- Locks the latch lever of a diving housing, so that a snag can't lift it; a thumb pushes it aside to open. It must snap in by itself as the lever comes down.
- Datum: the Ø2 pin on which it slides, and the left end of its free path; mm.
- Catch on the body: stem face 0.2 left of the datum, overhanging to 1.0 right. Its underside lies 1.8 below the pin, from 2.4 to 5.5 behind it. Above is a ramp at about 45°, falling to the right.
- Body's top: 3.7 below the pin.
- Lever: swings down about an axis parallel to the pin, 7.2 behind it and 0.4 above. Inside top 2.7 above the pin, outside 3.9. Its window runs from 2.1 left to 3.4 right, and from 1.95 ahead of the pin to 3.95 behind.
- Travel 1.5 to the right, against a Ø3.2 spring on the pin, 1.5 N.
- Load: 29 N upward at the catch.
- Wet, gritty, never greased. 200,000 a year.

It rubs on a steel pin and a plastic ramp without grease, so the material is acetal. All its main shapes run along the pin, which lets an open-and-shut mould draw it in that direction with no slides.

An eye, 4 mm long with a 2.2 mm hole, rides on the pin. From it a bolt reaches back under the catch, 1.5 mm thick and 0.2 below the catch's face. It laps by 1.0 mm, so the 1.5 mm travel frees it with 0.5 to spare. Under 29 N the bolt bends over about 1.25 mm. The catch bears only on its left 1.0 mm, and if the load spreads at 45° toward the root, 1.0 + 1.25 = 2.25 mm of the width carries it: 29 × 1.25 × 6 / (2.25 × 1.5²) = 43 MPa, below acetal's yield of about 65 MPa.

The bolt's rear left corner is bevelled by 0.6 mm where it meets the ramp, so that pressing the lever pushes the slider aside.

The thumb piece is 4 mm wide and stands 0.6 mm above the lever: enough to feel, but little to snag.

CAD program (OpenSCAD, mm):

```openscad
/*
Slider.

x right, y back, z up, from the middle of the camera's face. The brief's datum lies at (0.6, -0.4, 28.1).
*/

$fn = 96;

draft = 0.6;
play = 0.2;
cam_w = 59;
pin_free = 2.2;
latch_x = 8.5;
latch_foot = 24.6;
latch_top = 32;
lever_w = 23.4;
cheek = 1.6;
lever_skin = 1.2;
pivot_b = [-0.4, 28.1];
pocket_x = latch_x - lever_w / 2 + cheek;
slider_x = 0.6;
slider_l = 4;
thumb_w = 4;
thumb_y = [-2.2, 3.4];
catch_y = [2, 4.6];
catch_z = 26.3;
bolt_lead = 0.6;
thumb_z = [latch_top - lever_skin - 1, latch_top + 0.6];
thumb_r = 0.6;

tail = catch_y[1] - 0.5;
eps = 0.01;

// Block on a rectangle between two pairs of coordinates, each side drafted inwards going up.
module drafted(u0, u1, v0, v1, h) {
    w = abs(u1 - u0);
    d = abs(v1 - v0);
    inset = 2 * h * tan(draft);
    translate([(u0 + u1) / 2, (v0 + v1) / 2, 0])
        linear_extrude(height = h, scale = [(w - inset) / w, (d - inset) / d])
            square([w, d], center = true);
}

// Drafted block on a rectangle in (y, z), narrowing to the right.
module span(u0, u1, v0, v1) {
    translate([slider_x, 0, 0])
        rotate([90, 0, 90])
            drafted(u0, u1, v0, v1, slider_l);
}

// Hole along x through everything, at (y, z).
module cross_hole(at, d) {
    translate([0, at[0], at[1]])
        rotate([0, 90, 0])
            cylinder(h = 2 * cam_w, d = d, center = true);
}

module eye() {
    span(thumb_y[0], catch_y[0] - play, latch_foot, latch_top - lever_skin - play);
}

module bolt() {
    span(0, tail, latch_foot, catch_z - play);
}

// lead-in where the bolt meets the catch's ramp
module lead_in() {
    translate([0, 0, latch_foot - eps])
        linear_extrude(height = catch_z - latch_foot + eps)
            polygon([
                [slider_x - eps, tail - bolt_lead - eps],
                [slider_x + bolt_lead + eps, tail + eps],
                [slider_x - eps, tail + eps]
            ]);
}

// thumb, drawn in (z, y) with its two top corners rounded, narrowing to the left
module thumb() {
    translate([pocket_x + 0.1 + thumb_w, 0, 0])
        rotate([0, -90, 0])
            hull() {
                drafted(thumb_z[0], thumb_z[1] - thumb_r, thumb_y[0], thumb_y[1], thumb_w);
                for (y = [thumb_y[0] + thumb_r, thumb_y[1] - thumb_r])
                    translate([thumb_z[1] - thumb_r, y, 0])
                        cylinder(h = thumb_w, r1 = thumb_r, r2 = thumb_r - thumb_w * tan(draft));
            }
}

difference() {
    union() {
        eye();
        difference() {
            bolt();
            lead_in();
        }
        thumb();
    }
    cross_hole(pivot_b, pin_free);
}
```
